The part closes the rear of a built-in robot joint motor, carries the rotor's rear bearing and supports the brake. Datum: the motor housing's rear face and axis; outward is positive.

1. Housing: 85.03 mm bore, 114 mm outside; four M4 threads on a 98 mm circle, the first at 0°. The windings end at −4 mm.
2. Bearing: 6902 C3 (15 × 28 × 7 mm), from −2 to +5 mm. A 1.5 mm retainer holds it from inside with three M3 screws on a 37 mm circle, the first at 30°.
3. Brake: 66 mm diameter, with three M4 screws on a 56 mm circle from 90°; 3 Nm. Its seat may lie at most 7.5 mm out, because a cover follows.
4. Motor lead: a grommet for an 8 mm hole, 38 mm from the axis at 225°.
5. Make 20 a year for a dry, enclosed space.

Bearing, brake and housing must share one axis, so the spigot and bearing seat are turned on one piece of 6061-T6 bar. On a mill, the lead's slot is then cut and the holes are drilled and tapped.

An 85 mm spigot, 2 mm long, centres the shield in the housing and stops 2 mm short of the windings. The flange is 108 mm across and 7 mm thick, which puts the brake within its 7.5 mm limit. The lead hole alone would leave only 42.5 − (38 + 4) = 0.5 mm of spigot outside it, and the chamfer would thin that to nothing: an edge that can bulge in drilling or break off into the motor. A slot 8 mm wide and 2 mm deep therefore runs from the hole out through the spigot's edge. It is milled before the hole is drilled, so that the thin edge never forms.

The bearing seat is 7 mm deep and 27.996 mm in diameter, so it grips the outer ring by only 4 µm and leaves the C3 clearance largely intact. A 2 mm lip with a 24 mm opening stops the ring on the brake side, and the retainer closes the other. The M3 and M4 threads run through the 9 mm of metal. Braking puts about 3/(3 × 0.028) = 36 N on each brake screw.

The model, in CadQuery:

```python
"""End shield. The motor housing's rear face lies at z = 86, and outward is +z."""

import math
import cadquery as cq


def polar(radius, angle, centre=(0, 0)):
    return centre[0] + radius * math.cos(math.radians(angle)), centre[1] + radius * math.sin(math.radians(angle))


def circle_of(count, pcd, first=0, centre=(0, 0)):
    return [polar(pcd / 2, first + 360 * k / count, centre) for k in range(count)]


LEAD_IN = 0.5
BEARING_D = 28  # 6902
ROTOR_GRIP = 0.004  # the fast bearings of the J2 and J6 rotors have C3 clearance, on a k5 shaft in a K6 seat
HOUSING_REAR = 86
J2_SHIELD_SCREWS = circle_of(4, 98, 0)
J2_LEAD_AT = polar(38, 225)
STATOR_D = 85
BRAKE_SCREWS = circle_of(3, 56, 90)
RETAINER_SCREWS = circle_of(3, 37, 30)
GROMMET_HOLE = 8

J2_SHIELD = HOUSING_REAR + 7
SPIGOT_END = HOUSING_REAR - 2
SEAT_END = J2_SHIELD - 2

spigot_r = STATOR_D / 2
flange_r = 108 / 2
seat_r = (BEARING_D - ROTOR_GRIP) / 2
throat_r = 24 / 2

# The profile of the turned piece (radius, level), with every outer corner chamfered
END_SHIELD = [
    (spigot_r - LEAD_IN, SPIGOT_END),
    (spigot_r, SPIGOT_END + LEAD_IN),
    (spigot_r, HOUSING_REAR),
    (flange_r - LEAD_IN, HOUSING_REAR),
    (flange_r, HOUSING_REAR + LEAD_IN),
    (flange_r, J2_SHIELD - LEAD_IN),
    (flange_r - LEAD_IN, J2_SHIELD),
    (throat_r + LEAD_IN, J2_SHIELD),
    (throat_r, J2_SHIELD - LEAD_IN),
    (throat_r, SEAT_END + LEAD_IN),
    (throat_r + LEAD_IN, SEAT_END),
    (seat_r, SEAT_END),
    (seat_r, SPIGOT_END + LEAD_IN),
    (seat_r + LEAD_IN, SPIGOT_END),
]

# Opens the spigot outside the lead hole, where only a feather edge would stand
lead_slot = (
    cq.Workplane("XY", origin=(0, 0, SPIGOT_END - 0.5))
    .center(1.1 * J2_LEAD_AT[0], 1.1 * J2_LEAD_AT[1])
    .slot2D(0.2 * 38 + GROMMET_HOLE, GROMMET_HOLE, 45)
    .extrude(2.5)
)

result = (
    cq.Workplane("XZ")
    .polyline(END_SHIELD)
    .close()
    .revolve(360, (0, 0, 0), (0, 1, 0))
    .cut(lead_slot)
    .faces(">Z")
    .workplane(origin=(0, 0, J2_SHIELD))
    # screw holes
    .pushPoints(J2_SHIELD_SCREWS)
    .hole(4.5)
    # lead hole
    .pushPoints([J2_LEAD_AT])
    .hole(GROMMET_HOLE)
    # brake threads
    .pushPoints(BRAKE_SCREWS)
    .hole(4)
    # retainer threads
    .pushPoints(RETAINER_SCREWS)
    .hole(3)
)
```
